A toy robot of 0.4 kg rolls on two driven wheels and reverses often, on tables and hard floors. Design the tyre that gives them grip.

The wheel's seat is 16.4 mm across and 3 mm wide. A flange 18.2 mm across bounds it on one side, and the other side is open. The rolling diameter should be about 20 mm. The wheel turns inside an arch 20.8 mm across, which the tyre must not touch.

Tyres are put on by hand, without cement, and must not creep round the rim. Output: 400,000 a year.

Grip without cement calls for a soft ring that holds itself on by stretch. I mould it in TPE, which runs on the same kind of press as hard plastics.

The bore is 16 mm on a 16.4 mm seat, a stretch of 2.5 %. That is little enough to push on by hand over the open side. Stretching also swells the outside from 20 to about 20.3 mm, still clear of the 20.8 mm arch.

The ring is 3 mm wide, so it fills the seat up to the flange, and 2 mm thick. Both outer edges are rounded by 0.6 mm. That makes the tyre symmetrical, and it can go on either way round.

The mould parts round the middle of the tread.

CAD program (OpenSCAD, mm):

```openscad
// Tyre.

$fn = 96;

WHEEL_D = 20;
TYRE_W = 3;
TYRE_T = 1.8;
TYRE_STRETCH = 0.2;
ROUNDING = 0.6;

bore = WHEEL_D / 2 - TYRE_T - TYRE_STRETCH;

// The section of the tyre, as (radius, height), with its outer corners rounded.
module section() {
    hull() {
        square([ROUNDING, TYRE_W]);
        for (y = [ROUNDING, TYRE_W - ROUNDING])
            translate([WHEEL_D / 2 - bore - ROUNDING, y])
                circle(ROUNDING);
    }
}

rotate_extrude()
    translate([bore, 0])
        section();
```
